- Job: one of two cheeks, 47.6 mm apart, between which a load-holding catch swings.
- Datum: the catch's pivot axis, a 12 mm shoulder screw. Positions are (to the rear, up).
- It stands on the rear face of a bar of 50.8 mm square steel tube with 3 mm walls and 5 mm corners. That face is 77 mm in front of the pivot and leans 5.3° forward.
- A thin stiffening plate lies level with the bar's top and reaches 36 mm behind its rear face.
- Two stop bars, 12.7 mm across, pass through at (-4.4, -50) and (61.7, -50).
- An M16 ball plunger with a lock nut sits at (28, -6).
- Load: 1.5 kN at the pivot, down and to the rear, 19.5° from plumb.
- Indoor gym.
- 240 a year.

One flat plate holds pivot, plunger and both stops. I use 6.35 mm S235, laser-cut; pivot and plunger holes are then drilled in one jig.

The root is the weak section. The bar's rounded corners leave 40.8 mm of flat to weld on, and the bending there is 1,500 × 0.94 × 77 = 109 N m, or about 62 MPa. The top edge follows the bar's top face, so the stiffening plate lies flat on it.

The pivot hole is 12.3 mm and the stop bars get 13 mm holes, 0.3 mm of play each. The M16 hole is tapped: the plate holds about three threads, which set the plunger's depth, and the nut locks it. The outline keeps 14 mm from the stop bars' centres, so 7.5 mm of steel surrounds each hole. The free corners are rounded to 14 mm, because hands come near.

The model, in FreeCAD:

```python
"""Lug. The origin is on the pivot's axis; x runs to the rear and y up."""

import FreeCAD as App
import Part
from FreeCAD import Vector
from math import cos, radians, sin

SLIP = 0.3  # play of a piece in the hole that it is welded into
RAIL_Z = 112
UPRIGHT_Y = 722
LEAN = 5.3
CROSSBAR_W = 50.8
CROSSBAR_AT = 907
CROSSBAR = (App.Placement(Vector(0, UPRIGHT_Y, RAIL_Z), App.Rotation(Vector(1, 0, 0), LEAN))
            * App.Placement(Vector(0, 0, CROSSBAR_AT), App.Rotation()))
CATCH = Vector(0, 741, 1017)
HUB_D = 31.75
ARM_W = 38.1
ARM_FRONT, ARM_BACK = HUB_D / 2, HUB_D / 2 + ARM_W
OPEN, SHUT = 16, -1.5  # the catch's swing to its stops; the rear one lies past the parked place, so the held load never rests on it
STOP_BAR_D = 12.7
STOP_BAR_Z = -50
STOP_BARS = [((y + STOP_BAR_Z * sin(radians(swing))) / cos(radians(swing)), STOP_BAR_Z)
             for y, swing in ((ARM_FRONT - STOP_BAR_D / 2, OPEN), (ARM_BACK + STOP_BAR_D / 2, SHUT))]
LUG_T = 6.35
LUG_RIM = 14
LUG_HOLE = 12.3
PLUNGER_D = 16
DETENT = (28, -6)
GUSSET_L = 58
GUSSET_Y = 32

rear = CROSSBAR_W / 2
seat = [CROSSBAR.multVec(Vector(0, y, z)) - CATCH
        for y, z in ((rear, -rear), (rear, rear), (GUSSET_Y + GUSSET_L / 2, rear))]
(front, low), (back, _) = STOP_BARS
outline = [(front - LUG_RIM, low - LUG_RIM), (back + LUG_RIM, low - LUG_RIM), (back + LUG_RIM, low + LUG_RIM),
           (DETENT[0] + LUG_RIM, DETENT[1] + LUG_RIM), *[(p.y, p.z) for p in reversed(seat)]]

points = [Vector(x, y, 0) for x, y in outline]
lug = Part.Face(Part.makePolygon(points + points[:1])).extrude(Vector(0, 0, LUG_T))

# the corners on the crossbar and gusset stay sharp
corners = [e for e in lug.Edges
           if e.BoundBox.ZLength > LUG_T / 2 and e.CenterOfMass.x > front - 2 * LUG_RIM]
lug = lug.makeFillet(LUG_RIM, corners)

holes = [((0, 0), LUG_HOLE), (DETENT, PLUNGER_D), *[(bar, STOP_BAR_D + SLIP) for bar in STOP_BARS]]
for (x, y), d in holes:
    lug = lug.cut(Part.makeCylinder(d / 2, LUG_T + 2, Vector(x, y, -1)))

result = lug
Part.show(result)
```
